In a toy's gear motor, two identical double gears follow one another, each turning freely on a fixed 2 mm steel pin and slowing the drive 3 to 1 into the next wheel; that makes 40,000 a year. From the gear's lower face, the layer up to 2.5 mm meets the driving teeth of module 0.5: 10 teeth at 11.5 mm centres in one place, 12 at 12 mm in the other, both shifted by +0.3 module. The next wheel has 36 teeth on a pin 12 mm away and lies between 2.7 and 5.0 mm. Total height is limited to 5.3 mm. When a child pushes the toy, that next wheel presses on the teeth with 7.4 N.

A 3 to 1 step into 36 teeth needs a 12-tooth pinion, and a 36-tooth wheel below it fits both centre distances. I shift the pinion by +0.3 module, which just avoids undercut at 12 teeth, and the wheel by −0.3, so the centres stay at their plain values.

The wheel's face is 2.3 mm. The pinion runs on to 5.2 mm, so it covers the next wheel's whole face. At 7.4 N its teeth see about 7.4/(2.3 × 0.5 × 0.3) = 21 MPa, taking 0.3 as the form factor. Acetal carries that, and it slides well on greased steel, so the 2.15 mm bore needs no bush.

Moulding both rows of teeth and the bore's pin in the same mould half keeps them on one centre. A pin gate on the wheel's flat face stays clear of the teeth.

CAD program (CadQuery, mm):

```python
"""Cluster gear."""

import math
import cadquery as cq

LEAD_IN = 0.3
MODULE, SHIFT, BACKLASH = 0.5, 0.3, 0.1
WHEEL_Z = 36
SMALL_Z = 12
GEAR_FACE = 2.3
GEAR_LEVEL = 2.7
GEAR_PLAY = 0.2
PIN_RUN_D = 2.15


def teeth(count, shift, phase, module=MODULE):
    """An involute spur gear's outline, 20 degrees; phase 0 puts a tooth on +x and 0.5 a gap."""
    alpha, pitch_r = math.radians(20), module * count / 2
    base, tip, root = pitch_r * math.cos(alpha), pitch_r + module * (1 + shift), pitch_r - module * (1.25 - shift)
    thick = module * (math.pi / 2 + 2 * shift * math.tan(alpha)) - BACKLASH / 2

    def half_angle(r):
        roll = math.acos(min(base / r, 1))
        return thick / (2 * pitch_r) + math.tan(alpha) - alpha - math.tan(roll) + roll

    def at(r, angle):
        return r * math.cos(angle), r * math.sin(angle)

    start, step = max(base, root), 2 * math.pi / count
    middle = (start + tip) / 2
    outline = cq.Workplane("XY")
    for k in range(count):
        mid = (k + phase) * step
        foot = at(root, mid - half_angle(start))
        outline = outline.lineTo(*foot) if k else outline.moveTo(*foot)
        if root < start:
            outline = outline.lineTo(*at(start, mid - half_angle(start)))
        outline = (
            outline
            .threePointArc(at(middle, mid - half_angle(middle)), at(tip, mid - half_angle(tip)))
            .lineTo(*at(tip, mid + half_angle(tip)))
            .threePointArc(at(middle, mid + half_angle(middle)), at(start, mid + half_angle(start)))
        )
        if root < start:
            outline = outline.lineTo(*at(root, mid + half_angle(start)))
    return outline.close()


height = 2 * GEAR_LEVEL - GEAR_PLAY
small = teeth(SMALL_Z, SHIFT, 0).extrude(height)

result = (
    teeth(WHEEL_Z, -SHIFT, 0.5)
    .extrude(GEAR_FACE)
    .union(small)
    .faces(">Z")
    .workplane(origin=(0, 0, 0))
    .hole(PIN_RUN_D)
    # the bore's lead-in
    .faces("<Z")
    .edges(cq.selectors.NearestToPointSelector((0, 0, 0)))
    .chamfer(LEAD_IN)
)
```
